- Needed: 50 a year.
- The arm holds a 0.05 mm spring-steel blade whose tip keeps two wafers apart until it is drawn out.
- Datum: the wafers' axis for radii; z 0 is the top of the post that carries the arm.
- Post: 7 mm in diameter, at radius 88.5 with the flag in. An M2.5 countersunk screw, head up to 5.5 mm to the sharp edge, goes down through the arm into it.
- Wafer edge: radius 50. The blade's tip must overlap it by 3 mm.
- Blade: lies under the arm on an M2 screw, its tip 16.5 mm further in. It starts to rise 3.6 mm from that screw. A 6 mm washer, 1 mm thick and countersunk to 4 mm for that screw's head, goes on top of the arm, and a 6 mm round nut below the blade.
- Glass lies overhead at z 4.6, within radius 67.
- The arm moves 6.5 mm radially, in a channel 18.5 mm wide at its narrowest.
- Vacuum, beside a heater of up to 550 °C.

Length comes straight from the overlap. The tip must reach radius 47, so the blade's screw sits at 63.5, which is 25 mm from the post.

The arm is a flat bar with round ends, laser-cut from 2.5 mm 304 sheet, then drilled and countersunk. It bears the heat, is clean in vacuum and needs no bend, because the blade itself makes the step up to the wafers.

At 6.2 mm the width just covers the 6 mm washer and nut, and leaves 0.6 mm beside the 5 mm countersink. The end reaches 3.1 mm past the blade's screw, so it supports the blade's flat part but stops before the blade rises.

Height is tight under the glass: 2.5 mm of arm and 1 mm of washer leave 1.1 mm, or 0.9 mm over the blade's screw, whose head can stand 0.2 mm out of the washer. The post's screw is sunk in the arm and lies outside the glass, so its head may stand up to 0.25 mm proud. Its countersink is about 1 mm deep, which leaves over 1.4 mm of steel below it. The blade's hole is a plain 2.4 mm.

The model, in build123d:

```python
"""Flag arm. The origin lies on the post's axis, at its top; the wafers' axis lies toward -x."""

from build123d import *

UP = (0, 0, 1)
MIDDLE = [(0, 0)]
CUT = Mode.SUBTRACT


def on_top(points, z):
    return [Pos(x, y, z) for x, y in points]


CLEAR = {2: 2.4, 2.5: 2.9, 3: 3.4, 4: 4.5, 5: 5.5, 6: 6.6, 8: 9}
SUNK_HEAD = 2.24
CROSS_SUNK_HEAD = {2: 4, 2.5: 5}  # of the countersink at the face; ISO 7046 heads measure up to 4.4 and 5.5 to the sharp edge
FLAG_ARM_LS = {"Flag arm": 25, "Long flag arm": 27.5}
FLAG_ARM_W = 6.2
FLAG_ARM_T = 2.5


def disc(d, z0, z1, at=MIDDLE, mode=Mode.ADD):
    with Locations(*at), Locations((0, 0, (z0 + z1) / 2)):
        Cylinder(d / 2, abs(z1 - z0), mode=mode)


def bore(d, z0, z1, at=MIDDLE):
    disc(d, z0, z1, at, CUT)


def slot(width, start, end, z0, z1, at=MIDDLE, mode=CUT):
    with BuildSketch(Plane.XY.offset(z0)) as outline:
        SlotCenterPoint((Vector(start) + Vector(end)) / 2, end, width)
    solid = extrude(outline.sketch, z1 - z0, dir=UP, mode=Mode.PRIVATE)
    with Locations(*at):
        add(solid, mode=mode)


def turned(points, at=MIDDLE, mode=Mode.ADD):
    """A section of (diameter, z) points, revolved about z."""
    with BuildSketch(Plane.XZ) as section:
        Polygon(*[(d / 2, z) for d, z in points], align=None)
    solid = revolve(section.sketch, Axis.Z, mode=Mode.PRIVATE)
    with Locations(*at):
        add(solid, mode=mode)


def countersunk(thread, depth, at, head=None):
    head = head or SUNK_HEAD * thread
    turned([(0, 0), (head, 0), (CLEAR[thread], (CLEAR[thread] - head) / 2), (CLEAR[thread], -depth), (0, -depth)], at, CUT)


name = "Flag arm"

tip = (-FLAG_ARM_LS[name], 0)
with BuildPart() as arm:
    slot(FLAG_ARM_W, (0, 0), tip, 0, FLAG_ARM_T, mode=Mode.ADD)
    countersunk(2.5, FLAG_ARM_T, on_top(MIDDLE, FLAG_ARM_T), CROSS_SUNK_HEAD[2.5])
    bore(CLEAR[2], 0, FLAG_ARM_T, [tip])

result = arm.part
```
